The bumper of a small cart is a wire mesh held in a sheet frame. Its two ends still need an upright border that finishes the frame and keeps the raw edge away from hands and clothes.

Work from the bumper's mid-height and from its outer end, on the flat front face of one wing. An upper and a lower rail are already there, with 101 mm between them. Behind the face lie 3.3 mm of mesh and a backing strip 1.2 mm thick, which reaches from 5.5 to 20 mm in from the end. The backing has 3.3 mm holes for blind rivets, 12 mm from the end and 38.5 mm above and below the middle.

The cart can lean on a post with 215 N, but the backing takes that. Rain, mud, visible from the front. Two a year, one at each end.

The border is an L of 1.2 mm sheet, laser-cut and folded once. 5052-H32 takes the tight 1.5 mm bend without cracking, doesn't rust and can be polished for the visible face.

The face is 20 mm wide, so it covers the backing strip right to its inner edge. At the outer end a lip folds back 7.5 mm. Face, mesh and backing together are 5.7 mm thick, so the lip covers the cut ends of mesh and backing, and from the front a hand meets only a smooth bend.

It is 100.6 mm high, which leaves a 0.2 mm seam at each rail; the pieces then go together without filing.

Two 3.3 mm holes match the backing, and the rivets clamp the mesh between the two sheets. The part is the same above and below its middle, so one shape turned over fits the other end.

The part in build123d (millimetres):

```python
"""Bumper stile, drawn where it stands in the bumper.

The origin is the middle of the whole bumper's front face, not the wing's outer end; x points back and z up.
The wing begins at the frame's corner, 88 mm along y, and slants back by 50 degrees; its outer end is 37 mm further along it.
"""

import math
from build123d import *

BUMPER_H = 137
BUMPER_HALF = 88
WING_L = 37
WING_ANGLE = 50
BUMPER_T, BUMPER_R, BUMPER_LIP, BORDER, END_BORDER, BUMPER_SEAM = 1.2, 1.5, 7.5, 18, 20, 0.2
RIVET_HOLE, RIVETS = 3.3, [(14, 60), (25, 38.5)]
SIDES = (-1, 1)
Z = Vector(0, 0, 1)


def polar(radius, angle):
    return Vector(radius * math.cos(math.radians(angle)), radius * math.sin(math.radians(angle)))


def folded(plane, outside, thickness, radius):
    """Section of a strip whose outer face follows the corners given, turning left at each."""
    corners = [Vector(p) for p in outside]
    normals = [Z.cross(b - a).normalized() for a, b in zip(corners, corners[1:])]
    reach = radius + thickness
    centres = [c + (m + n) * reach / (1 + m.dot(n)) for c, m, n in zip(corners, normals[:1] + normals, normals + normals[-1:])]
    with BuildSketch(plane, mode=Mode.PRIVATE) as section:
        with BuildLine():
            for r in (radius, reach):
                for a, b, n in zip(centres, centres[1:], normals):
                    Line(a - n * r, b - n * r)
                for centre, m, n in zip(centres[1:], normals, normals[1:]):
                    RadiusArc(centre - m * r, centre - n * r, -r)
            for end in (0, -1):
                Line(corners[end], corners[end] + normals[end] * thickness)
        make_face()
    return section.sketch


def on_wing(side, along, depth):
    """A point of a wing: so far along it from the frame's corner, and so deep behind its face."""
    point = Vector(0, BUMPER_HALF) + polar(along, 90 - WING_ANGLE) + polar(depth, -WING_ANGLE)
    return Vector(point.X, side * point.Y)


def rivet_planes():
    return [Plane(origin=on_wing(s, along, 0) + Z * t * z, z_dir=polar(-1, -s * WING_ANGLE)) for s in SIDES for along, z in RIVETS for t in SIDES]


def rivet_holes():
    with BuildSketch(*rivet_planes(), mode=Mode.PRIVATE) as circles:
        Circle(RIVET_HOLE / 2)
    return circles.sketch


with BuildPart() as part:
    face = [on_wing(1, WING_L, BUMPER_LIP), on_wing(1, WING_L, 0), on_wing(1, WING_L - END_BORDER, 0)]
    extrude(folded(Plane.XY, face, BUMPER_T, BUMPER_R), amount=BUMPER_H / 2 - BORDER - BUMPER_SEAM, both=True)
    extrude(rivet_holes(), amount=-BUMPER_T, mode=Mode.SUBTRACT)

result = part.part
```
